Three plugs on the outside of an exoskeleton's right thigh need hiding from hands and knocks. They sit on a flat aluminium plate, 2.5 mm thick, which can be tapped. A rod of the knee's drive swings 0.7 mm behind it, so no screw may stand through.

Measure from the knee's axis: x forward, y up the thigh, height off the plate. The plugs lie between x = 22 and 50, y = 110 and 165, and their wires rise to 15. A 20 mm hole at (38, 186), where wires enter the thigh, must be covered as well.

A braided cable, 9.5 mm thick, comes up from below and is clipped at (43, 84), its axis 7 high. Thin sensor leads leave downward beside it, toward the rear. They are tied to a mount, 12.6 mm square, that is stuck on the plate at (27.5, 98). Higher up, the same cable passes (66, 200) at a height of 12.5, its upper end leaning back 18°. There it must be guided, and slide up to 100 mm when the thigh is lengthened. It is already laid when you go on.

Stay within 30 mm of the plate, as the patient's hand swings past. 100 a year.

A hollow shell with a cable eye on its flank would need a complicated mould, and only 100 are wanted, so it is printed in PA12.

The shell is an arch 36 mm wide and 24 high with 2 mm walls, from y = 69 to 207. That covers plugs and hole, and its rounded shoulders let a sleeve slide off. The foot is 6 mm thick, with a 13 mm arch for the cable and a lower slot beside it for the sensor leads. The rear wall's inside, at x = 21, would clear the tie mount by only 0.2 mm, which a print's tolerance of about 0.3 mm can use up. So the wall has a recess beside the mount, 1 mm deep, 16 long and 5 high. It makes the gap 1.2 mm, and leaves 1 mm of wall there.

The guide is a sleeve 28 mm long, leaning 18°. Its bore is 13.6 mm, so the braid slides, and it flares at both ends to spare it. Toward the plate it is open by 10 mm, just over the cable's width, so it drops over the laid cable.

Three M2.5 screws sit in scallops in the front flank, on tabs 3.5 mm thick. They can be reached from outside, and the tabs stand only 5.5 mm out of the flank. The screws are 6 mm long, for 3.5 of tab and 2.5 of plate, and so end flush with the plate's back; an 8 mm screw would strike the rod.

The model, in FreeCAD:

```python
"""Right connector cover."""

import math
import FreeCAD as App
import Part
from FreeCAD import Vector

CASE_HALF, PLATE = 16, 2.5
CASE_OUT = CASE_HALF + PLATE


def polar(r, angle):
    return r * math.cos(math.radians(angle)), r * math.sin(math.radians(angle))


COVER_X, COVER_HALF, COVER_BOTTOM, COVER_TOP, COVER_HEIGHT = 37, 18, 69, 207, 24
COVER_SCREWS, COVER_TAB = [(56, y) for y in (84, 120, 140)], 3.5
GUIDE_AT, GUIDE_LEAN = (66, 200, 31), 18
TRUNK_D = 9.5
CLIP_RISE = 7
THIGH_CLIP = (43, 84)
THIGH_TIE = (27.5, 98)

Z = Vector(0, 0, 1)


def block(x0, y0, z0, x1, y1, z1):
    """A box between two opposite corners."""
    return Part.makeBox(x1 - x0, y1 - y0, z1 - z0, Vector(x0, y0, z0))


def round_top(box, r):
    """Rounds the two upper edges of a box that run along y."""
    top = box.BoundBox.ZMax
    edges = [e for e in box.Edges
             if e.CenterOfMass.z > top - 0.01 and abs(e.Vertexes[0].Y - e.Vertexes[1].Y) > 0.01]
    return box.makeFillet(r, edges)


def bosses(places, z, d, length):
    return [Part.makeCylinder(d / 2, length, Vector(x, y, z), Z) for x, y in places]


CLEAR = {2.5: 2.9}


def make_right_connector_cover():
    """On the outer thigh: hides the leg's plugs, takes the braided cable in at its foot, and guides it again beside its top.
    The origin is on the knee's axis, and the plate's face lies at z = 18.5 (CASE_OUT)."""
    def arch(half, height, low, high):
        return round_top(block(COVER_X - half, low, CASE_OUT, COVER_X + half, high, CASE_OUT + height), half - 3)

    way = Vector(*polar(1, 90 + GUIDE_LEAN), 0)
    guide = Vector(*GUIDE_AT)

    outer = arch(COVER_HALF, COVER_HEIGHT, COVER_BOTTOM, COVER_TOP)
    ends = [e for e in outer.Edges
            if e.CenterOfMass.z > CASE_OUT + 1
            and min(abs(e.CenterOfMass.y - COVER_BOTTOM), abs(e.CenterOfMass.y - COVER_TOP)) < 0.01]
    cover = outer.makeFillet(2, ends)
    cover = cover.fuse(block(COVER_X + 10, 194, CASE_OUT + 6, GUIDE_AT[0], 204, CASE_OUT + 14))
    cover = cover.fuse(Part.makeCylinder(9, 28, guide - way * 14, way)).removeSplitter()
    cover = cover.cut(arch(COVER_HALF - 2, COVER_HEIGHT - 2, COVER_BOTTOM + 6, COVER_TOP - 2))

    # the screws lie in scallops in the front flank
    scallops = [b.common(outer) for b in bosses(COVER_SCREWS, CASE_OUT, 9, COVER_HEIGHT)]
    cover = cover.multiFuse(scallops).removeSplitter()
    cover = cover.multiFuse(bosses(COVER_SCREWS, CASE_OUT, 9, COVER_TAB)).removeSplitter()
    cover = cover.cut(bosses(COVER_SCREWS, CASE_OUT + COVER_TAB, 6, COVER_HEIGHT))

    bore = Part.makeCylinder(6.8, 18, guide - way * 9, way).multiFuse([
        Part.makeCone(7.8, 6.8, 5, guide - way * 14, way),
        Part.makeCone(6.8, 7.8, 5, guide + way * 9, way),
    ])
    cover = cover.cut(bore)
    # the guide is open toward the plate, so that it goes over the laid cable
    half = TRUNK_D / 2 + 0.25
    mouth = block(GUIDE_AT[0] - half, GUIDE_AT[1] - 14, CASE_OUT, GUIDE_AT[0] + half, GUIDE_AT[1] + 14, GUIDE_AT[2])
    mouth.rotate(guide, Z, GUIDE_LEAN)
    cover = cover.cut(mouth)

    cover = cover.cut(round_top(block(THIGH_CLIP[0] - 6.5, COVER_BOTTOM, 0,
                                      THIGH_CLIP[0] + 6.5, COVER_BOTTOM + 6, CASE_OUT + 2 * CLIP_RISE), 6))
    # way out for the sensor leads
    cover = cover.cut(block(COVER_X - 16, COVER_BOTTOM, CASE_OUT, COVER_X, COVER_BOTTOM + 6, CASE_OUT + 12))
    # recess in the rear wall, 1.2 clear of the tie mount
    cover = cover.cut(block(THIGH_TIE[0] - 7.5, THIGH_TIE[1] - 8, CASE_OUT,
                            THIGH_TIE[0], THIGH_TIE[1] + 8, CASE_OUT + 5))
    cover = cover.cut(bosses(COVER_SCREWS, CASE_OUT, CLEAR[2.5], COVER_TAB))
    return cover.removeSplitter()


result = make_right_connector_cover()
Part.show(result)
```
